Please design the tray of a 12-port patch panel, 20,000 a year, indoors. Millimetres from the front's middle (x), front face (y) and underside (z).

- Rack: M6 at x ±118.25; opening 222.25; height 22.225; front 254 wide.
- Twelve jacks, 16.2 wide, pitch 16.6, flush with y 0, z 6.5 to 19.8, entering from behind.
- Board: underside z 3, y 1.8 to 55.5. Standoff holes 4.2 at x ±16.6, ±49.8, ±83; y 27 and 49.
- Cables: twelve, 8.2 thick, 16 apart, leaving rearward, each tied down; nothing below z 0.
- M3 clamp screws: x 0, ±32, ±64, ±96; y 74.6. M4 earth stud: x 96, y 92.6.
- Cover flanges: inner faces x ±103.6; noses reach z 20.1 at y 4.5; 2.6 detent holes at y 85, z 12.3; they ride on pins riveted in 2.6 holes at y 64.2, z 9.2.
- Braces welded separately tie ears to floor and carry the 150 N punch-down load.

One sheet can make front, floor, shelf, walls and cable guides, so I fold the tray from 1.6 mm DC01 in a progressive die, then plate and paint it.

The window is 199.6 wide for a jack row of 198.8. The jacks reach z 19.8 and the lip's underside is at 20.4, so the window runs into the lip's bend. The lip reaches back to y 8.6, and the cover's noses hook under its ends.

Behind the board the floor steps up 3.2, which leaves room for ties beneath the shelf. Thirteen T-shaped teeth at 16 pitch leave 8.2 between their heads, with a tie slot in front of each.

The clamp screws get tapped collars 1.3 deep under the shelf, giving 2.9 of thread where the sheet alone has 1.6.

The side walls' outer faces are at x ±103.2. A dimple 0.8 high on each reaches 104.0, so it enters the cover's hole by 0.4.

The part in CadQuery (millimetres):

```python
"""Chassis."""

from math import radians, tan
import cadquery as cq

WIDTH, HEIGHT, DEPTH = 254, 22, 100
SHEET, BEND_R = 1.6, 0.8
BODY_X, LIP_Y, LIP_R, EAR_R = 105.5, 8.6, 4, 5
RACK_HOLES, RACK_SLOT = 236.5, (16.5, 7.5)  # 10 inch rack, M6 screws
RELIEF, RELIEF_Z = 2, 2.6  # reaches past the end of the bend
PORTS, PITCH = 12, 16.6
WINDOW_X, WINDOW_Z, WINDOW_ARC = 99.8, 6.1, 60  # the window runs this many degrees into the lip's bend
STEP_RISE = 3.2  # the floor steps up to the cable shelf
STEP_Y = 63.5
SHELF_Z = STEP_RISE + SHEET
NOTCH_X, NOTCH_Y, CORNER_R = 99, (50, 80.5), 1.5
WALL_X, WALL_Y, WALL_TOP, WALL_ROOT = 103.2, (60, 88.5), 15.3, (69, 78.5)
WALL_ARM_Z = 9.3  # lower edge of the arm that carries the dimple
DIMPLE_AT, DIMPLE_D, DIMPLE_H = (85, 12.3), 1.8, 0.8  # clicks 0.4 deep into the cover's hole
TOOTH_PITCH, TOOTH_W, TOOTH_TOP, TOOTH_R = 16, 7.8, 10, 0.8
NECK_W, NECK_TOP = 4.8, 7.4
TIE_Y, TIE_SLOT = 83.5, (5, 2.6)
TOOTH_X = [(n - PORTS / 2) * TOOTH_PITCH for n in range(PORTS + 1)]
PIN_AT = (64.2, 9.2)
PIN_HOLE = 2.6
SCREW_D = 3
HOLE = {"contact": 0.9, "blade": 1.2, "leg": 1.2, "peg": 2.5, "screw": 3.2, "standoff": 4.2}
BOARD_SCREWS = [(n * PITCH, y) for n in range(-5, 6, 2) for y in (27, 49)]  # between two ports
CLAMP_Y, CLAMP_X = 74.6, TOOTH_X[::2]  # in line with the teeth, so that each cable runs straight out between two
COLLAR_H = 1.3
STUD_AT = (TOOTH_X[-1], 92.6)
STUD_HOLE = 4.3


def rounded(corners):
    """Face from corners (x, y) or (x, y, radius)."""
    sketch = cq.Sketch().polygon([c[:2] for c in corners + corners[:1]])
    for x, y, r in (c for c in corners if len(c) == 3):
        sketch = sketch.reset().vertices(cq.selectors.NearestToPointSelector((x, y, 0))).fillet(r)
    return sketch.reset()


def upturned(start, end):
    """Section of a strip that runs along the shelf from start and bends up at end."""
    return rounded([(start, STEP_RISE), (end, STEP_RISE, OUTER_R), (end, NECK_TOP),
                    (end - SHEET, NECK_TOP), (end - SHEET, SHELF_Z, BEND_R), (start, SHELF_Z)])


def mirrored(corners):
    """Corners reflected in x = 0, in the opposite order."""
    return [(-x, *rest) for x, *rest in corners[::-1]]


MID, OUTER_R = SHEET / 2, BEND_R + SHEET
MITRE = MID * tan(radians(45 / 2))  # the step slopes at 45 degrees
STEP_END = STEP_Y + STEP_RISE
FLOOR = [(LIP_Y, HEIGHT), (0, HEIGHT, OUTER_R), (0, 0, OUTER_R),
         (STEP_Y + MITRE, 0, OUTER_R), (STEP_END + MITRE, STEP_RISE, BEND_R), (DEPTH, STEP_RISE),
         (DEPTH, SHELF_Z), (STEP_END - MITRE, SHELF_Z, OUTER_R), (STEP_Y - MITRE, SHEET, BEND_R),
         (SHEET, SHEET, BEND_R), (SHEET, HEIGHT - SHEET, BEND_R), (LIP_Y, HEIGHT - SHEET)]
WALL_FOOT = SHELF_Z + BEND_R
WALL = [(WALL_ROOT[0], WALL_FOOT), (WALL_Y[0], WALL_FOOT, CORNER_R), (WALL_Y[0], WALL_TOP, CORNER_R), (WALL_Y[1], WALL_TOP, CORNER_R),
        (WALL_Y[1], WALL_ARM_Z, CORNER_R), (WALL_ROOT[1], WALL_ARM_Z, CORNER_R), (WALL_ROOT[1], WALL_FOOT)]
TOOTH_HALF = [(NECK_W / 2, WALL_FOOT), (NECK_W / 2, NECK_TOP, TOOTH_R / 2), (TOOTH_W / 2, NECK_TOP, TOOTH_R), (TOOTH_W / 2, TOOTH_TOP, TOOTH_R)]
TOOTH = TOOTH_HALF + mirrored(TOOTH_HALF)

chassis = cq.Workplane("YZ").placeSketch(rounded(FLOOR)).extrude(BODY_X, both=True)
notches = (
    cq.Workplane("XY")
    .pushPoints([(side * (NOTCH_X + WIDTH) / 2, sum(NOTCH_Y) / 2) for side in (-1, 1)])
    .rect(WIDTH - NOTCH_X, NOTCH_Y[1] - NOTCH_Y[0])
    .extrude(HEIGHT)
)
chassis = chassis.cut(notches)
chassis = (
    chassis.edges("|Z")
    .filter(lambda e: abs(e.Center().x) > NOTCH_X - 1 and e.Center().y > NOTCH_Y[0] - 1)
    .fillet(CORNER_R)
)
chassis = chassis.edges("|Z").filter(lambda e: abs(e.Center().y - LIP_Y) < 0.1).fillet(LIP_R)

# ears
ears = (
    cq.Workplane("XZ", origin=(0, 0, HEIGHT / 2))
    .rect(WIDTH, HEIGHT)
    .extrude(-SHEET)
    .edges("|Y")
    .fillet(EAR_R)
    .rarray(RACK_HOLES, 1, 2, 1)
    .slot2D(*RACK_SLOT, 90)
    .cutBlind(-SHEET)
    .rarray(2 * BODY_X + RELIEF, HEIGHT, 2, 2)
    .slot2D(2 * RELIEF_Z, RELIEF, 90)
    .cutBlind(-SHEET)
    .rarray(1, HEIGHT, 1, 2)
    .rect(2 * BODY_X + RELIEF, 2 * OUTER_R)
    .cutBlind(-SHEET)
)
chassis = chassis.union(ears)

# window
window = (
    cq.Workplane("YZ")
    .polyline([(0, WINDOW_Z), (OUTER_R, WINDOW_Z), (OUTER_R, HEIGHT - OUTER_R),
               (OUTER_R - OUTER_R / tan(radians(WINDOW_ARC)), HEIGHT), (0, HEIGHT)])
    .close()
    .extrude(WINDOW_X, both=True)
)
chassis = chassis.cut(window)

# T-shaped teeth between the cables, and slots for the ties
ties = cq.Workplane("XY").pushPoints([(x, TIE_Y) for x in TOOTH_X]).slot2D(*TIE_SLOT, 90).extrude(SHELF_Z)
necks = cq.Workplane("XY").pushPoints([(x, DEPTH) for x in TOOTH_X]).rect(NECK_W, 2 * OUTER_R).extrude(SHELF_Z)
reliefs = (
    cq.Workplane("XY")
    .pushPoints([(x + side * (NECK_W + SHEET) / 2, DEPTH) for x in TOOTH_X for side in (-1, 1)])
    .slot2D(2 * (OUTER_R + SHEET), SHEET, 90)
    .extrude(SHELF_Z)
)
chassis = chassis.cut(ties).cut(necks).cut(reliefs)

tooth = (
    cq.Workplane("YZ")
    .placeSketch(upturned(DEPTH - OUTER_R - MID, DEPTH))
    .extrude(NECK_W / 2, both=True)
    .union(cq.Workplane("XZ", origin=(0, DEPTH, 0)).placeSketch(rounded(TOOTH)).extrude(SHEET))
)
for x in TOOTH_X:
    chassis = chassis.union(tooth.translate((x, 0, 0)))

# side walls, each with a pin hole and a dimple
plate = (
    cq.Workplane("YZ", origin=(WALL_X, 0, 0))
    .placeSketch(rounded(WALL))
    .extrude(-SHEET)
    .cut(cq.Workplane("YZ", origin=(WALL_X, 0, 0)).center(*PIN_AT).circle(PIN_HOLE / 2).extrude(-SHEET))
)
dimple = cq.Workplane(
    obj=cq.Solid.makeCone(DIMPLE_D / 2 + DIMPLE_H, DIMPLE_D / 2, DIMPLE_H,
                          cq.Vector(WALL_X, *DIMPLE_AT), cq.Vector(1, 0, 0))
)
wall = (
    cq.Workplane("XZ", origin=(0, WALL_ROOT[0], 0))
    .placeSketch(upturned(NOTCH_X, WALL_X))
    .extrude(WALL_ROOT[0] - WALL_ROOT[1])
    .union(plate)
    .union(dimple)
    .cut(dimple.translate((-SHEET, 0, 0)))
)
chassis = chassis.union(wall).union(wall.mirror("YZ"))

# M3 collars for the clamp screws; holes for standoffs and stud
clamps = [(x, CLAMP_Y) for x in CLAMP_X]
collars = (
    cq.Workplane("XY", origin=(0, 0, STEP_RISE - COLLAR_H))
    .pushPoints(clamps)
    .circle((SCREW_D + SHEET) / 2)
    .extrude(COLLAR_H)
)
chassis = (
    chassis.union(collars)
    .copyWorkplane(cq.Workplane("XY", origin=(0, 0, HEIGHT)))
    .pushPoints(clamps)
    .hole(SCREW_D)
    .pushPoints(BOARD_SCREWS)
    .hole(HOLE["standoff"])
    .pushPoints([STUD_AT])
    .hole(STUD_HOLE)
)

result = chassis
```
